Design the structural frame of a SCARA robot's outer arm, 500 a year. Datum: elbow axis at the frame's underside; the tool end is forward.

- **Elbow gear, below:** pilot Ø70, face 3.5 mm up, sixteen M3 threads on Ø62, screwed from above.
- **Elbow motor:** face at 19 mm, four M5 on Ø70. Its Ø50.1 wave generator goes in from above. A Ø52 ring on its Ø50 pilot centres it, with a Ø54 lip, 1 mm thick, under its flange.
- **Tool shaft, 285 mm forward:** lower nut, body Ø48, flange resting at 17 mm, six M4 on Ø56; upper nut's bracket at 43 mm, four M5 on Ø96.
- **Two motor plates at 77 mm:** 156 mm forward, 25 right; 99 forward, 18 left. Each slides for belt tension on three M4 screws.
- **Countershaft holder at 43 mm:** 180 forward, 26 left, on two M4. An M4 jack screw through a lug of the frame draws it back to tighten the roll belt.
- **Cover:** fits down over the frame, onto four M4 at 43 mm.
- **Support legs at 43 mm:** two, beside the elbow motor; four M4, 15 mm before and behind the elbow axis, 48 to each side.
- **Earth screw at 43 mm:** M4, 62 forward, 36 right.
- **From below:** the lower nut's cover, three M3 on Ø62; the elbow's stop buffer, one M8, 136 forward.

The tool's side load twists the frame by 37 N·m about its length. Low mass matters.

Nearly everything mounts from above, so the frame is an open tray. It is gravity die cast in A356, which suits 500 a year, with 1.5° of draft outside and 2° inside. The tray is 43 mm high and 118 mm wide, with 5 mm walls.

Mounting faces stand on drafted bosses and posts, cast in one with the floor and then milled. The posts for the motor plates rise to 77 mm.

The elbow deck is 15.5 mm thick between gear and motor. Its Ø52 bore lets the wave generator through. Alone on a 5 mm floor this deck would pass the 37 N·m twist into thin metal. A web 70 mm wide and 17 mm high therefore joins it to both side walls.

At the nose a Ø84 pocket is bored down to the lower nut's seat. Higher up it cuts only the four bracket bosses, and these four faces, each about 7 mm wide, centre the upper nut's bracket. The lower nut's Ø48 bore is cut in the same clamping, so both nuts share an axis.

The model, in build123d:

```python
"""Outer frame."""

import functools
import math
from collections import namedtuple
from build123d import *

UPWARD = (0, 0, 1)
DOWNWARD = (0, 0, -1)
ON_FLOOR = (Align.CENTER, Align.CENTER, Align.MIN)
PITCH = {3: 0.5, 4: 0.7, 5: 0.8, 6: 1, 8: 1.25}  # ISO 261 coarse threads
CLEAR = {3: 3.4, 4: 4.5, 5: 5.5, 6: 6.6, 8: 9}  # ISO 273 medium clearance holes
COUNTERBORE = {3: (6, 3.5), 4: (7.5, 4.5), 6: (11, 6.5)}
LEAD_IN = 0.5  # chamfer on pilots, seats and shaft ends
STOCK, CAST_FILLET = 1.5, 3  # on the machined faces of die castings, and in the corners of all castings
Holes = namedtuple("Holes", "d depth mouths kind way", defaults=("drilled", DOWNWARD))


def polar(r, angle, centre=(0, 0)):
    return centre[0] + r * math.cos(math.radians(angle)), centre[1] + r * math.sin(math.radians(angle))


def circle(d, count, start=0, centre=(0, 0)):
    return [polar(d / 2, start + k * 360 / count, centre) for k in range(count)]


def level(points, z):
    return [(x, y, z) for x, y in points]


def swung(points, angle, centre):
    """Points turned about their origin, then set down at centre."""
    return [polar(y, angle + 90, polar(x, angle, centre)) for x, y in points]


def slope(degrees):
    return math.tan(math.radians(degrees))


FOREARM = 285
ARM_Z = 208
FRAME_Z = 254
NOSE = (-FOREARM, 0)  # seen from the elbow
Key = namedtuple("Key", "w top length")  # DIN 6885; top is measured from the shaft's axis
BIG_KEY = Key(5, 9, 20)
Motor = namedtuple("Motor", "side length flange pilot pilot_h circle screw shaft shaft_l sockets key key_z end_tap")
BIG_MOTOR = Motor(60, 108, 7, 50, 3, 70, 5, 14, 30, (68, 96), BIG_KEY, 19, (5, 12))
Gear = namedtuple("Gear", "outer pilot length ring cup wave outer_circle inner_circle screw seal")  # wave: the generator's major axis
ELBOW_GEAR = Gear(90, 70, 33.5, 21.5, 49.2, 50.1, 84, 62, 3, 53)  # size 20 hat type
GEAR_DECK = 15.5  # from the motor's flange to the circular spline
NUT_BODY = 48
NUT_CIRCLE = 56
CENTRING_D = 52
LIP_RECESS_D = 54.4
LIP_RECESS_H = 1.2
MOTOR_POINTS = circle(BIG_MOTOR.circle, 4, 45)
ARM_GEAR_Z = 16
BELT_PITCH = 3
Belt = namedtuple("Belt", "length width small large z")
LIFT_BELT = Belt(384, 9, 32, 48, 84)
ROLL_BELT = Belt(375, 15, 20, 80, 21)
MOTOR_BELT = Belt(279, 9, 20, 56, 61.5)
LIFT_ANGLE, ROLL_ANGLE, MOTOR_ANGLE = 11, -14, 6


def pitch_r(teeth):
    return teeth * BELT_PITCH / math.pi / 2


def centres(belt):
    """The distance between the two pulleys that a belt of this length gives."""
    free = belt.length - BELT_PITCH * (belt.small + belt.large) / 2
    return (free + math.sqrt(free**2 - 8 * (pitch_r(belt.large) - pitch_r(belt.small)) ** 2)) / 4


LIFT_AT = polar(centres(LIFT_BELT), LIFT_ANGLE, NOSE)
COUNTER_AT = polar(centres(ROLL_BELT), ROLL_ANGLE, NOSE)
ROLL_AT = polar(centres(MOTOR_BELT), MOTOR_ANGLE, COUNTER_AT)
PLATE_SLOTS = [(-33, 0), (33, 7), (33, -7)]
HOLDER_FLANGE = 11
HOLDER_SLOTS = [(-31.5, 0), (31.5, 0)]
JACK_Z = HOLDER_FLANGE / 2
JACK_LUG_X, JACK_LUG_D, JACK_LUG_H, JACK_FACE = 58, 12, 12, 63
TAIL = 8  # the rear half round lies this far behind the elbow
FRAME_R, FRAME_H, FRAME_EDGE_R, FRAME_DRAFT = 58.8, 43, 14, 1.5
FRAME_WALL, POST_DRAFT, POST_D, POST_H = 5, 2, 13, 77
GEAR_RECESS = ARM_Z + ARM_GEAR_Z + ELBOW_GEAR.length - FRAME_Z
DECK_Z, DECK_D = GEAR_RECESS + GEAR_DECK, 80
WEB_Z, WEB_W, WEB_ROOT_R = DECK_Z - 2, 70, 1.5  # a web carries the elbow deck across to both side walls
NUT_SEAT_Z, NOSE_POCKET = 17, 84
BRACKET_CIRCLE = 96
BRACKET_POINTS = circle(BRACKET_CIRCLE, 4)
BUFFER_X = -136
COVER_POINTS = [(x, y) for x in (-247, -41) for y in (-54.5, 54.5)]
LEG_HOLES = [(-15, 48), (15, 48)]
FRAME_GEAR_POINTS = circle(ELBOW_GEAR.inner_circle, 16, 11.25)
FRAME_GEAR_HOLES = Holes(CLEAR[3], GEAR_DECK, level(FRAME_GEAR_POINTS, DECK_Z))
FRAME_GEAR_HEADS = Holes(*COUNTERBORE[3], level(FRAME_GEAR_POINTS, DECK_Z), "flat")
FRAME_MOTOR_TAPS = Holes(5, 10.5, level(MOTOR_POINTS, DECK_Z), "blind")
SPLINE_NUT_ANGLE = 30
FRAME_NUT_TAPS = Holes(4, NUT_SEAT_Z, level(circle(NUT_CIRCLE, 6, SPLINE_NUT_ANGLE, NOSE), NUT_SEAT_Z), "tapped")
CONE_POINTS = circle(62, 3, 60)
FRAME_CONE_TAPS = Holes(3, NUT_SEAT_Z, level(swung(CONE_POINTS, 0, NOSE), 0), "tapped", UPWARD)
FRAME_BRACKET_TAPS = Holes(5, 13.5, level(swung(BRACKET_POINTS, ROLL_ANGLE, NOSE), FRAME_H), "blind")
FRAME_HOLDER_TAPS = Holes(4, 11.5, level(swung(HOLDER_SLOTS, ROLL_ANGLE, COUNTER_AT), FRAME_H), "blind")
FRAME_LEG_TAPS = Holes(4, 11.5, level(LEG_HOLES + swung(LEG_HOLES, 180, (0, 0)), FRAME_H), "blind")
FRAME_COVER_TAPS = Holes(4, 11.5, level(COVER_POINTS, FRAME_H), "blind")
FRAME_PLATE_TAPS = Holes(4, 11.5, level(swung(PLATE_SLOTS, LIFT_ANGLE, LIFT_AT) + swung(PLATE_SLOTS, MOTOR_ANGLE, ROLL_AT), POST_H), "blind")
FRAME_EARTH = (-62, 36)
FRAME_EARTH_TAP = Holes(4, 11.5, level([FRAME_EARTH], FRAME_H), "blind")
FRAME_JACK_HOLE = Holes(CLEAR[4], JACK_LUG_D, level([polar(JACK_FACE, ROLL_ANGLE, COUNTER_AT)], FRAME_H + JACK_Z), way=(*polar(-1, ROLL_ANGLE), 0))
FRAME_BUFFER_TAP = Holes(8, NUT_SEAT_Z, [(BUFFER_X, 0, 0)], "tapped", UPWARD)


def holes(*patterns):
    """Drills, reams and taps patterns in the part being built."""
    for d, depth, mouths, kind, way in patterns:
        with Locations(*[Plane(mouth, z_dir=way) for mouth in mouths]):
            Cylinder(d / 2, depth, align=ON_FLOOR, mode=Mode.SUBTRACT)
            if kind in ("blind", "reamed"):
                core, run = (d - PITCH[d], depth + 2.5 * PITCH[d]) if kind == "blind" else (d - 0.2, depth + 1)
                Cylinder(core / 2, run, align=ON_FLOOR, mode=Mode.SUBTRACT)


def disc(d, low, high, at=(0, 0), mode=Mode.ADD):
    with Locations((*at, low)):
        Cylinder(d / 2, high - low, align=ON_FLOOR, mode=mode)


def seat(d, mouth, floor, at=(0, 0)):
    """A bore from the level of its mouth to that of its floor, with a lead-in."""
    way = math.copysign(1, floor - mouth)
    disc(d, min(mouth, floor), max(mouth, floor), at, Mode.SUBTRACT)
    with Locations(Plane((*at, mouth), z_dir=(0, 0, way))):
        Cone(d / 2 + LEAD_IN, d / 2, LEAD_IN, align=ON_FLOOR, mode=Mode.SUBTRACT)


def pear(z, x0, r0, x1, r1):
    """Two circles on the x axis and their tangents, at height z."""
    angle = math.degrees(math.acos((r0 - r1) / (x1 - x0)))
    with BuildSketch(Plane.XY.offset(z), mode=Mode.PRIVATE) as outline:
        with BuildLine():
            front = ThreePointArc(polar(r0, angle, (x0, 0)), (x0 - r0, 0), polar(r0, -angle, (x0, 0)))
            rear = ThreePointArc(polar(r1, -angle, (x1, 0)), (x1 + r1, 0), polar(r1, angle, (x1, 0)))
            Line(front @ 1, rear @ 0)
            Line(rear @ 1, front @ 0)
        make_face()
    return outline.sketch


def tray(inset, draft, stock=0):
    """The frame's outside, or the room in it."""
    with BuildPart() as part:
        r = FRAME_R - inset + stock * slope(draft)
        extrude(pear(FRAME_H + stock, -FOREARM, r, TAIL, r), FRAME_H + stock - inset, dir=DOWNWARD, taper=draft)
        fillet(part.edges().group_by(Axis.Z)[0], FRAME_EDGE_R - inset)
    return part.part


def post(at, top, stock, length=0, angle=0, d=POST_D):
    """A drafted post or rib with a round root, standing on the frame's floor."""
    top, d = top + stock, d - 2 * stock * slope(POST_DRAFT)
    with BuildPart(mode=Mode.PRIVATE) as part:
        with BuildSketch(Plane.XY.offset(FRAME_WALL - 1)):
            Rectangle(200, 200)
        extrude(amount=1)
        with BuildSketch(Plane.XY.offset(top)):
            SlotCenterToCenter(length, d) if length else Circle(d / 2)
        extrude(amount=FRAME_WALL - top, taper=-POST_DRAFT)
        fillet([e for e in part.edges().filter_by_position(Axis.Z, FRAME_WALL, FRAME_WALL) if e.length < 199 or e.is_closed], CAST_FILLET)
        split(bisect_by=Plane.XY.offset(FRAME_WALL), keep=Keep.TOP)
    return Location((*at, 0), angle) * part.part


@functools.cache
def frame_posts(stock=0):
    """The posts under the two motor plates, and the lug for the roll belt's jack screw."""
    (front, _), (rear, half), _ = PLATE_SLOTS
    plates = ((LIFT_AT, LIFT_ANGLE), (ROLL_AT, MOTOR_ANGLE))
    posts = [post(polar(x, angle, at), POST_H, stock, length, angle + 90) for at, angle in plates for x, length in ((front, 0), (rear, 2 * half))]
    return [*posts, post(polar(JACK_LUG_X, ROLL_ANGLE, COUNTER_AT), FRAME_H + JACK_LUG_H, 0, d=JACK_LUG_D)]


@functools.cache
def frame_room(stock=0):
    """The hollow between the frame's walls, decks, bosses and ribs."""
    bosses = [post((0, 0), DECK_Z, stock, d=DECK_D), post(NOSE, NUT_SEAT_Z + STOCK, 0, d=2 * FRAME_R - 4),
              post((BUFFER_X, -8), NUT_SEAT_Z, 0, 14, 90, 16), post((0, 0), WEB_Z, 0, 2 * (FRAME_R - FRAME_WALL), 90, WEB_W)]
    bosses += [post((x - 4, 0.8 * y), NUT_SEAT_Z + STOCK, 0, d=2 * POST_D) for x, y in COVER_POINTS[:2]]
    bosses += [post(polar(BRACKET_CIRCLE / 2 + 3, angle, NOSE), FRAME_H, stock, 6, angle, POST_D + 1)
               for angle in range(ROLL_ANGLE, ROLL_ANGLE + 360, 90)]
    bosses += [post((x, y), FRAME_H, stock) for x, y, _ in FRAME_COVER_TAPS.mouths + FRAME_HOLDER_TAPS.mouths + FRAME_EARTH_TAP.mouths]
    bosses += [post((x, y * 1.1), FRAME_H, stock, abs(y) * 0.2, 90, POST_D - 1) for x, y, _ in FRAME_LEG_TAPS.mouths]
    with BuildPart() as room:
        add(tray(FRAME_WALL, POST_DRAFT, stock))
        for boss in bosses:
            add(boss, mode=Mode.SUBTRACT)
        on_web = room.edges().filter_by_position(Axis.Z, WEB_Z, WEB_Z)  # the roots of the deck and of the leg bosses are rounded
        fillet([e for e in on_web if abs(e.center().X) < WEB_W / 3 and abs(e.center().Y) < FRAME_R - FRAME_WALL - 2], WEB_ROOT_R)
    return room.part


with BuildPart() as frame:
    add(tray(0, FRAME_DRAFT))
    add(frame_room(), mode=Mode.SUBTRACT)
    add(frame_posts())
    seat(ELBOW_GEAR.pilot, 0, GEAR_RECESS)
    disc(LIP_RECESS_D, DECK_Z - LIP_RECESS_H, DECK_Z, mode=Mode.SUBTRACT)
    seat(CENTRING_D, DECK_Z - LIP_RECESS_H, 0)
    seat(NOSE_POCKET, FRAME_H, NUT_SEAT_Z, NOSE)
    seat(NUT_BODY, NUT_SEAT_Z, 0, NOSE)
    with Locations(Location((*polar(JACK_FACE, ROLL_ANGLE, COUNTER_AT), FRAME_H), ROLL_ANGLE)):
        Box(JACK_LUG_D / 2, JACK_LUG_D, JACK_LUG_H, align=(Align.MIN, Align.CENTER, Align.MIN), mode=Mode.SUBTRACT)
    holes(FRAME_GEAR_HOLES, FRAME_GEAR_HEADS, FRAME_MOTOR_TAPS, FRAME_NUT_TAPS, FRAME_CONE_TAPS, FRAME_JACK_HOLE)
    holes(FRAME_BRACKET_TAPS, FRAME_HOLDER_TAPS, FRAME_LEG_TAPS, FRAME_COVER_TAPS, FRAME_PLATE_TAPS, FRAME_EARTH_TAP, FRAME_BUFFER_TAP)

result = frame.part
```
